A prosthetic thumb swings by hand between two positions, 68 degrees apart, and this part gives them their click. It lies on an aluminium lug, facing the thumb's bracket across a 1.1 mm gap. From the swing axis: a 4 mm shaft passes at the centre and a 2.5 mm pin at 7.5 mm radius and 35 degrees, both fixed in the lug. The bracket carries two 4 mm steel balls at 9 and 13.7 mm radius, each pushed by a 30 N spring; they rest at −12 and −80 degrees. Gripping asks up to 0.5 N m of holding torque. At assembly the bracket slides in from the 90 degree side with its balls at −12 degrees and standing 1.1 mm out, and nobody can reach them to press them back. There is 17.4 mm of room below the axis. 800 a year.

Steel balls would soon dent the aluminium lug, so the track is a separate plate of hardened 420 stainless, laser cut. It is 1 mm thick, which leaves 0.1 mm to the bracket.

Four holes of 3.1 mm are the seats. A 4 mm ball drops 0.74 mm into one and does not touch the lug. Its contact slope is 51 degrees, so the plate holds 30 N × 1.23 × (9 + 13.7) mm = 0.8 N m without friction, against the 0.5 asked.

The plate is bonded on, and close holes of 4.03 and 2.53 mm over the shaft and pin take its torque. The laser is good to only about 0.05 mm, and their play allows just 0.03 mm of error in their spacing, so it cuts these two 0.3 mm small. A reamer alone would follow them off their places: a carbide end mill first trues both in one clamping, and a carbide reamer then brings them to size.

The edge that the balls cross first is ground to a 30 degree ramp, starting 0.3 mm above the lug. Pushing the bracket in then presses the balls back without a tool.

The part in build123d (millimetres):

```python
"""Detent plate. It is bonded to the rear lug on two setting pins; the swing shaft and the stop pin then take their place, and its torque"""

import math
from build123d import *

SLOT_PIN = 2.5
SWING_RANGE = 68
SWING_SHAFT = 4
SWING_STOP_R = 7.5
SWING_STOP_ANGLE = 35
DETENT_RADII = (9, 13.7)
TAIL_ANGLE = -12
DETENT_HOLE_D = 3.1
DETENT_PLATE = 1
PLATE_PLAY = 0.03
RAMP_EDGE, RAMP_ANGLE = 0.3, 30  # the plate's upper edge is a ramp, which presses the balls back as the thumb goes in
ON_FLOOR = (Align.CENTER, Align.CENTER, Align.MIN)


def polar(r, angle):
    return r * math.cos(math.radians(angle)), r * math.sin(math.radians(angle))


def bearing_of(a, b):
    return math.degrees(math.atan2(b[1] - a[1], b[0] - a[0]))


def outline(corners, inset=0.0):
    """A face like a belt drawn anticlockwise round sharp corners (x, y) and rounds (x, y, radius; negative for a hollow)."""
    rounds = [(Vector(c[:2]), c[2] if len(c) > 2 else 0) for c in corners]
    normals = [bearing_of(tuple(a), tuple(b)) - math.degrees(math.acos((r - s) / (b - a).length)) for (a, r), (b, s) in zip(rounds, rounds[1:] + rounds[:1])]
    spots = []
    for (centre, r), before, after in zip(rounds, normals[-1:] + normals, normals):
        if r:
            sweep = (after - before) % math.copysign(360, r)
            spots.append([centre + Vector(polar(r - inset, before + sweep * k / 2)) for k in range(3)])
        else:
            m, n = Vector(polar(1, before)), Vector(polar(1, after))
            spots.append([centre - (m + n) * (inset / (1 + m.dot(n)))])
    edges = []
    for here, following in zip(spots, spots[1:] + spots[:1]):
        edges += [Edge.make_three_point_arc(*here)] if len(here) == 3 else []
        edges.append(Edge.make_line(here[-1], following[0]))
    return Face(Wire(edges))


SWING_STOP = polar(SWING_STOP_R, SWING_STOP_ANGLE)
LUG_ROUNDS = [(*SWING_STOP, 2.9), (0, 0, 4.2)]
TAIL_SETTINGS = (TAIL_ANGLE - SWING_RANGE, TAIL_ANGLE)
DETENT_HOLES = [polar(r, a) for r in DETENT_RADII for a in TAIL_SETTINGS]
DETENT_PLATE_EDGE = [(*polar(DETENT_RADII[1], TAIL_SETTINGS[0]), 3), (*polar(6, sum(TAIL_SETTINGS) / 2), DETENT_RADII[1] - 3.2), (*polar(DETENT_RADII[1], TAIL_SETTINGS[1]), 3), *LUG_ROUNDS]


def ramp_edge():
    """The ends of the plate's edge that the balls cross on their way in."""
    edge = outline(DETENT_PLATE_EDGE).edges().filter_by(GeomType.LINE).sort_by(Axis((0, 0, 0), (1, 1, 0)))[-1]
    return edge.vertices().sort_by(Axis.Y)


with BuildPart() as plate:
    with BuildSketch():
        add(outline(DETENT_PLATE_EDGE))
    extrude(amount=DETENT_PLATE)
    start, end = (tuple(v) for v in ramp_edge())
    with Locations(Pos(*start[:2], RAMP_EDGE) * Rot(0, 0, bearing_of(start, end)) * Rot(RAMP_ANGLE, 0, 0)):
        Box(40, 6, 3, align=ON_FLOOR, mode=Mode.SUBTRACT)
    Hole((SWING_SHAFT + PLATE_PLAY) / 2)
    with Locations(SWING_STOP):
        Hole((SLOT_PIN + PLATE_PLAY) / 2)
    with Locations(DETENT_HOLES):
        Hole(DETENT_HOLE_D / 2)

result = plate.part
```
